In a toy's gearbox, a small brushed motor turns a crown gear through this first pinion.

- The motor's knurled shaft is 2.0 mm across and stands 9.5 mm out of its front face. A bearing nose takes the first 1.6 mm.
- The crown gear is acetal: 30 teeth, module 0.5, 20 degrees, for a 3:1 reduction. Its axis crosses the shaft's line at right angles, 14.5 mm from the motor's face.
- The crown's teeth lie 7.2 to 8.4 mm from its axis, and their roots 3.3 mm from the shaft's centre. They are cut for a pinion shifted out by 0.15 mm. The crown's hub has a radius of 3.6 mm.
- Speed is up to 9,600 rpm, and torque 3.5 mN m at stall, either way.
- The pinion must stay on the shaft without a key. Grease is present.
- 40,000 a year.

A 3:1 ratio on 30 crown teeth means ten teeth here. So few would be undercut at their feet, and the outward shift of 0.15 mm lessens that. The tip circle is 6.2 mm across, which leaves 0.2 mm to the crown's roots.

I mould it in nylon: tough enough for a press fit, and a different plastic from the acetal it runs on. The bore is 1.95 mm, so it grips the 2 mm knurled shaft, and a lead-in at one end starts it straight. Between bore and tooth roots 1.05 mm of wall remains.

At stall the tooth force is 3.5 / 2.5 = 1.4 N on 1.2 mm of face, under 15 MPa at the foot. Strength asks for little length; the press fit gets 5 mm. Set 3.5 mm from the motor's face, the pinion covers the crown's teeth with over 1 mm to spare at each end.

The part in FreeCAD (millimetres):

```python
"""Motor pinion. z runs along the shaft, away from the motor; the end at z = 0 has the lead-in and stands 3.5 mm from the motor's face."""

import FreeCAD as App
import Part
from FreeCAD import Vector
from math import acos, cos, degrees, pi, radians, sin, tan

EDGE = 0.3
MODULE = 0.5
MOTOR_TEETH = 10
SHIFT = 0.15
BACKLASH = 0.08
PINION_GRIP = 0.05
MOTOR_SHAFT_D = 2.0
MOTOR_PINION_L = 5.0


def polar(r, angle):
    return r * cos(radians(angle)), r * sin(radians(angle))


def turned(points, angle):
    c, s = polar(1, angle)
    return [(x * c - y * s, x * s + y * c) for x, y in points]


def arcs(points, z):
    """A closed outline of arcs; points run start, middle, start, middle, and a middle of None gives a line."""
    points = [p and Vector(*p, z) for p in points]
    edges = []
    for a, b, c in zip(points[::2], points[1::2], points[2::2] + points[:1]):
        curve = Part.LineSegment(a, c) if b is None else Part.Arc(a, b, c)
        edges.append(curve.toShape())
    return Part.Face(Part.Wire(edges))


def bore(shape, d, length, mouth=EDGE):
    """A hole with a lead-in at z = 0."""
    hole = Part.makeCylinder(d / 2, length)
    lead_in = Part.makeCone(d / 2 + mouth, d / 2, mouth)
    return shape.cut(hole).cut(lead_in)


def gear_outline(teeth, z):
    """Involute teeth at 20 degrees, one of them on +x; the pinion's are shifted out."""
    pitch = MODULE * teeth / 2
    base, root, tip = pitch * cos(radians(20)), pitch - 1.25 * MODULE + SHIFT, pitch + MODULE + SHIFT - 0.05

    def involute(r):
        a = acos(min(base / r, 1))
        return tan(a) - a

    def half(r):
        return degrees((pi * MODULE / 2 + 2 * SHIFT * tan(radians(20)) - BACKLASH) / (2 * pitch) + involute(pitch) - involute(r))

    low = max(root, base)
    flank = [(r, half(r)) for r in (low, 0.6 * low + 0.4 * tip, tip)]
    tooth = [*(polar(r, -a) for r, a in flank), polar(tip, 0), *(polar(r, a) for r, a in reversed(flank))]
    foot = [polar(root, half(low)), polar(root, 180 / teeth), polar(root, 360 / teeth - half(low))]
    tooth += [None, *foot, None]
    return arcs([p and turned([p], 360 / teeth * k)[0] for k in range(teeth) for p in tooth], z)


pinion = gear_outline(MOTOR_TEETH, 0).extrude(Vector(0, 0, MOTOR_PINION_L))
pinion = bore(pinion, MOTOR_SHAFT_D - PINION_GRIP, MOTOR_PINION_L)

result = pinion
Part.show(result)
```
